- Holds the lower wheel of a jewellery stand at any height on its pole. The user resets it by hand.
- Datum: the pole's axis. The pole is 6.51 mm over its paint and has a seam that the part must slide across.
- On top lies a nylon washer, 9.5 mm outside with a 6.7 mm bore, which carries the turning hub.
- A bought thumb screw is to be used: M3 × 8, head 8 mm across and 6 mm long. Fingers give it about 0.1 N m.
- It must hold 41 N downward: a 30 N hand, the jewellery and the wheel. The wheel's drag is up to 0.03 N m.
- It must stay slim and look like part of the hub.
- 20,000 a year, indoors.

The screw presses on the pole with 100 / (0.2 × 3) = 167 N. Placed level with the collar, it would hold about 0.15 × 334 = 50 N, which is a thin margin. I put it 3.5 mm below the 8 mm collar, in a hanging lug. The collar then cocks and bears with 240 and 73 N at its ends, and the grip rises to 0.15 × 480 = 72 N.

The bore is 6.65 mm, for 0.14 mm of play. The outside is 10.2 mm, close to the washer's size. The lug is 7 mm wide and 4 mm thick, which gives the M3 thread eight pitches. With the screw tight, about 2 mm stays free under its head.

The shape is one outline at two levels, so it can be pressed along the bore and sintered in steel. The lug is then drilled and tapped, and the part is blackened, which adds no thickness in the bore.

The model, in CadQuery:

```python
"""Clasp."""

import cadquery as cq

CLASP_D = 10.2
CLASP_BORE, CLASP_H = 6.65, 8  # slides on the coated pole
LUG_W, LUG_T, LUG_L, LUG_R = 7, 4, 7, 1
KNOB_DROP = 3.5
STOP_D = 3
LUG_OUT = CLASP_D / 2 + LUG_T


def clasp_blank():
    """A collar on z = 0, with a lug toward +x that hangs below it."""
    arm = cq.Workplane("XY").box(
        LUG_OUT, LUG_W, CLASP_H, centered=(False, True, False)
    )
    collar = (
        cq.Workplane("XY")
        .circle(CLASP_D / 2)
        .extrude(CLASP_H)
        .union(arm)
        .edges("|Z")
        .fillet(LUG_R)
    )
    bore = cq.Workplane("XY").circle(CLASP_BORE / 2).extrude(CLASP_H)
    lug = (
        cq.Workplane("XY", origin=(LUG_OUT - LUG_T, 0, -LUG_L))
        .box(LUG_T, LUG_W, LUG_L, centered=(False, True, False))
        .edges("|Z and >X")
        .fillet(LUG_R)
    )
    return collar.cut(bore).union(lug)


stop_hole = (
    cq.Workplane("YZ", origin=(LUG_OUT - LUG_T, 0, -KNOB_DROP))
    .circle(STOP_D / 2)
    .extrude(LUG_T)
)
clasp = clasp_blank().cut(stop_hole)

result = clasp
```
